Two of this piece, joined face to face at the car's middle (y = 0), make the roller under a robot car's nose. One design must serve both sides, and the joint must never open.

The axis is fixed across the car, 6 mm above the floor. At each side a nylon fork from y = 11.4 to 14.0 offers a 2.8 mm seat, and the axle snaps up into it through a 1.6 mm throat. Above the roller, two screw bosses end 10.1 mm over the floor, from y = 7.3 outward.

The roller bears 1.2 N. It rolls when the car drives straight and slides sideways when it turns. Sideways friction on a desk must stay under 0.29, or the loaded car will not turn. No glue is available. 40,000 pieces a year.

Low sliding friction picks acetal. It is hard to glue, so the halves are welded ultrasonically.

Each half is 12 mm across at the joint and falls as a cone to 4 mm at y = 11, which takes it under the bosses. Only the middle 2 mm or so touches the floor. A 2.5 mm stub runs on to y = 14 and turns in the seat with 0.3 mm of clearance.

A solid body would sink as it cooled, so the half is hollow with a 1.3 mm wall at the joint. Two spigots, each 80° of arc, reach 1.5 mm into the other half, whose own spigots fill the gaps. One mould therefore makes both sides. A step on each spigot overlaps the other bore by 0.15 mm over 1 mm of depth, and melts into it as the weld. Friction on real desks is still to be tested.

The model, in build123d:

```python
"""Roller half. Half of the spindle-shaped nose roller, from its equator on z = 0. Two spigots enter the other half, a quarter turn round.

The step on each spigot is the shear joint, which melts into the other half's bore. The ultrasonic horn is a cup that bears on the cone, 2 from the seam."""

from build123d import *

ROLLER_D = 12
ROLLER_HALF, ROLLER_CROWN, ROLLER_END_D = 11, 1, 4
ROLLER_WALL = 1.3
STUB_D, STUB_END = 2.5, 14
LIP_H, LIP_T, LIP_ARC = 1.5, 1, 80  # the halves' spigots
WELD_STEP, WELD_DEPTH = 0.15, 1  # shear joint on the spigots, 0.3 over the bore's diameter

outer, inner = ROLLER_D / 2, ROLLER_D / 2 - ROLLER_WALL
with BuildPart() as half:
    with BuildSketch(Plane.XZ) as section:
        Polygon((inner, 0), (outer, 0), (outer - 0.03, ROLLER_CROWN), (ROLLER_END_D / 2, ROLLER_HALF), (STUB_D / 2, ROLLER_HALF), (STUB_D / 2, STUB_END - 0.3),
                (STUB_D / 2 - 0.3, STUB_END), (0, STUB_END), (0, ROLLER_HALF - 1.6), (ROLLER_END_D / 2 - 0.8, ROLLER_HALF - 1.6), (inner - 0.03, LIP_H), align=None)
        fillet(section.vertices().sort_by_distance((STUB_D / 2, ROLLER_HALF, 0))[0], 0.3)
        fillet(section.vertices().sort_by_distance((ROLLER_END_D / 2 - 0.8, ROLLER_HALF - 1.6, 0))[0], 0.6)
    revolve(axis=Axis.Z)
    with BuildSketch(Plane.XZ):
        Polygon((inner - LIP_T, -LIP_H), (inner - 0.3, -LIP_H), (inner - 0.05, 0.25 - LIP_H), (inner - 0.05, -WELD_DEPTH - 0.1), (inner + WELD_STEP, -WELD_DEPTH),
                (inner + WELD_STEP, 0), (inner + 0.3, 0), (inner + 0.3, LIP_H), (inner - LIP_T - 0.2, 4.5), align=None)
    lip = revolve(axis=Axis.Z, revolution_arc=LIP_ARC, mode=Mode.PRIVATE)
    with PolarLocations(0, 2):
        add(lip)

result = half.part
```
